In a drum brake, the heel of each shoe is held by a pin that stops the drum from carrying the shoe round, yet lets the heel move outward as the linings wear. The pin stands in a 12.2 mm hole through the 7.94 mm backplate. Measured from the backplate's shoe side, the middle of the shoe's 4.76 mm web lies at 30 mm, and the drum's web closes the space at 62 mm. The heel has a slot 12.2 mm wide and 18.2 mm long; it must slide and rock on the pin without wandering along it, and must come off for new linings. In hard braking, with both shoes working alike, each pushes sideways with 5.9 kN. We need 1,200 pins a year, for a place with brake dust and some damp.

This is a cantilever with a bearing near its end, so its diameter should follow the bending. I turn it from S355 bar and cut the spigot in a second chucking.

Between backplate and web the pin is 18 mm thick. At its root it sees 5,900 x 30 / 573 = 309 MPa, which is below yield but with little to spare, so it should be load-tested. A pin of 12 mm throughout would reach about 1,040 MPa and bend.

A 12 mm spigot centres the pin in the backplate, and the 18 mm shoulder rests on the plate, where it is welded. The other shoulder carries the shoe's web. Beyond it a 12 mm journal is 4.96 mm long, 0.2 mm more than the web. A lock nut on the M10 end tightens against the journal's step, not against the web, so the heel stays free to slide and can still be taken off. A 3 mm relief lets the nut reach that step.

The part in OpenSCAD (millimetres):

```openscad
// Anchor pin. The backplate's shoe side lies at z = -76, and z rises toward the drum's web.

$fn = 96;

PLATE = 4.76;
HEAVY = 7.94;
BACKPLATE_Z = -76;
BACKPLATE_T = HEAVY;
SHOE_Z = -46;

shoulder = SHOE_Z + PLATE / 2 + 0.2;
bottom = BACKPLATE_Z - BACKPLATE_T;
top = shoulder + 14;
bevel = 1;

// Half the section of the pin, as radius and z.
rotate_extrude()
    polygon([
        [0, bottom],
        [12 / 2 - bevel, bottom],
        [12 / 2, bottom + bevel],
        [12 / 2, BACKPLATE_Z],
        [18 / 2, BACKPLATE_Z],
        [18 / 2, SHOE_Z - PLATE / 2],
        [12 / 2, SHOE_Z - PLATE / 2],
        [12 / 2, shoulder],
        [7.7 / 2, shoulder],
        [7.7 / 2, shoulder + 3],
        [10 / 2, shoulder + 3],
        [10 / 2, top - bevel],
        [10 / 2 - bevel, top],
        [0, top]
    ]);
```
